An electric actuator's 45 mm chromed rod slides out through an aluminium nose. A rubber wiper, 53 across and 6.5 thick, lies flush in a pocket in the nose's front face. Nothing holds it there when the rod drags it outward.

Design what keeps it in:
- the nose's face is 76 in diameter, with four M4 threads, 11 deep, on a 32 mm radius at 45 degrees to the axes;
- drag on the wiper is taken as 100 N;
- the rod must never be touched, and the wiper's lip, which lies within a 47 mm circle, must stay free;
- a swinging lever comes close, so nothing may stand more than 14 mm in front of the face;
- weld spatter lands here, and worn wipers are changed in the field.

Yearly need: 200.

A flat ring under four screws is enough, and one key undoes it when the wiper is worn. Ring and wiper then slide off over the rod's end, once the rod's eye is out. It is laser-cut from 3 mm S355 and zinc plated; steel stands up to spatter in front of the rubber.

The outside is 76, flush with the nose. The 47 mm hole leaves 1 mm round the rod and still covers the wiper's outer 3 mm, clear of its lip.

The four holes are 4.5 for M4. With M4 x 12 screws, 9 mm reach into the 11 mm threads. Plate and screw heads together stand 7 mm proud, half of what the lever allows. At 25 N a screw, strength decides nothing here.

CAD program (FreeCAD, mm):

```python
"""Wiper plate."""

import FreeCAD as App
import Part
from FreeCAD import Vector
from math import cos, radians, sin


def polar(radius, angles):
    return [Vector(radius * cos(radians(a)), radius * sin(radians(a)), 0) for a in angles]


ROD_D = 45
NOSE_D = 76
WIPER_SCREWS, WIPER_PLATE_D, WIPER_PLATE_T = polar(32, (45, 135, 225, 315)), NOSE_D, 3

piece = Part.makeCylinder(WIPER_PLATE_D / 2, WIPER_PLATE_T)
holes = [Part.makeCylinder(4.5 / 2, WIPER_PLATE_T, p) for p in WIPER_SCREWS]
holes.append(Part.makeCylinder((ROD_D + 2) / 2, WIPER_PLATE_T))

result = piece.cut(holes)
Part.show(result)
```
